On its right-hand side, seen from the front and facing the firewall, a vehicle battery tray is held up by one arm between the pan and the firewall. Measure from the pan's right side face, at its underside and its fore-and-aft middle.

- The pan's side is upright and flat from 5 to 14 mm up. It reaches 84 mm forward, but over the last 10 mm its top slopes down to 11 mm. The arm is welded on here and should hold the front of the pan.
- The firewall is flat and upright, 117 mm to the rear.
- Its bolt, 3/8-16 UNC on a 25.4 mm washer, sits 189.5 mm up and 21.4 mm inboard of the side face. Allow 1 mm of misplacement each way.
- The arm takes 340 N straight away from the firewall, and part of the sideways sway of a 23 kg battery at 3 g.
- It lives in salt spray and acid mist, at -30 to 90 °C.
- Yearly need: 10,000.

Because the bolt lies inboard of the pan's side, a flat upright strip with one ear folded inward reaches it. One bend is all the arm needs.

The strip rises at 45° from a foot that laps the pan from 83 to 34 mm ahead of its middle, near the front edge it has to hold. The foot is cut level with the pan's underside, which gives a lap 49 mm long for welding.

Along the strip the pull is slight, but it also bends the strip edgewise: 340 N on a lever of at most 176 mm, from the bolt down to the pan's rim, gives 81 MPa in a section of 3.04 by 38.1 mm. In the ear, 340 N on a 23 mm lever, over a bend 54 mm long, gives 94 MPa in 3.04 mm sheet. That moment runs on down the sloping strip and bends it flatwise, again at 94 MPa. So the strip decides: at one edge by the pan's rim the two bendings add up to 175 MPa. S355 steel yields at 355 MPa, and the margin is for sideways sway, still to be tested.

Coil slit to 38.1 mm is pierced, folded and parted. The 12.5 mm hole gives the bolt 1.5 mm of play each way. A centred washer clears the bend and the edges.

The model, in CadQuery:

```python
"""Right arm. From the pan's side face, at its underside and fore-and-aft middle, x runs to the rear, y up and z outboard."""

from math import cos, radians, sin, tan
import cadquery as cq

K = 0.38  # neutral layer of a bend whose inside radius is one thickness
FIREWALL_Y = 117  # the ear bolts flat against it
ARM_T, ARM_W, EDGE_R = 3.04, 38.1, 1.5
EAR_HOLE = 12.5  # for 3/8-16 UNC bolts on USS washers
TOE_H = 5
RIGHT_SLOPE, RIGHT_HEEL, RIGHT_L = 45, -34.5, 270  # the slope leads from the foot to the bolt
RIGHT_HOLE_FROM_END, RIGHT_HOLE_FROM_EDGE = 15.5, 13.5


def allowance(angle, t):
    """Flat length that a bend takes."""
    return radians(abs(angle)) * (1 + K) * t


def on_strip(heel, slope, along, across):
    """A point of an arm's blank, from the heel along and across its lower edge."""
    c, s = cos(radians(slope)), sin(radians(slope))
    return heel + along * c - across * s, along * s + across * c


FOLD_FROM = FIREWALL_Y - 2 * ARM_T
RIGHT_HOLE_AT = on_strip(RIGHT_HEEL, RIGHT_SLOPE, RIGHT_L - RIGHT_HOLE_FROM_END, RIGHT_HOLE_FROM_EDGE)


def bend_section(heel, slope, angle, share):
    """The strip's cross-section at a share of the bend, which turns about an axis one thickness inboard of the plate."""
    turn = radians(angle * share)
    low = (FOLD_FROM + allowance(angle, ARM_T) * share - heel) * tan(radians(slope))
    high = low + ARM_W / cos(radians(slope))
    corners = [(ARM_T, low), (ARM_T, high), (2 * ARM_T, high), (2 * ARM_T, low)]
    return cq.Wire.makePolygon(
        [cq.Vector(FOLD_FROM + r * sin(turn), y, r * cos(turn) - ARM_T) for r, y in corners],
        close=True,
    )


def fold(plate, heel, slope, angle):
    """Bends an arm inboard, toward -z. The bend starts at FOLD_FROM, and the +x end moves."""
    run = allowance(angle, ARM_T)
    half = cq.Workplane("YZ", origin=(FOLD_FROM, 0, 0)).rect(1000, 1000).extrude(-500)
    still = plate.intersect(half)
    flange = (
        plate.cut(half.translate((run, 0, 0)))
        .translate((-run, 0, 0))
        .rotate((FOLD_FROM, 0, -ARM_T), (FOLD_FROM, 1, -ARM_T), angle)
    )
    bend = cq.Solid.makeLoft([bend_section(heel, slope, angle, i / 8) for i in range(9)])
    return still.union(cq.Workplane(obj=bend)).union(flange)


def strip_foot(heel, slope):
    """The corners of an arm's foot, cut level with the pan's underside."""
    toe = heel - ARM_W / sin(radians(slope)) + TOE_H / tan(radians(slope))
    return [(toe, TOE_H), (toe, 0), (heel, 0)]


def right_ear():
    """The corners of the right arm's square end."""
    return [on_strip(RIGHT_HEEL, RIGHT_SLOPE, RIGHT_L, across) for across in (0, ARM_W)]


arm = (
    cq.Workplane("XY")
    .polyline(strip_foot(RIGHT_HEEL, RIGHT_SLOPE) + right_ear())
    .close()
    .extrude(ARM_T)
    .edges("|Z")
    .fillet(EDGE_R)
    .cut(cq.Workplane("XY").moveTo(*RIGHT_HOLE_AT).circle(EAR_HOLE / 2).extrude(ARM_T))
)

result = fold(arm, RIGHT_HEEL, RIGHT_SLOPE, 90)
```
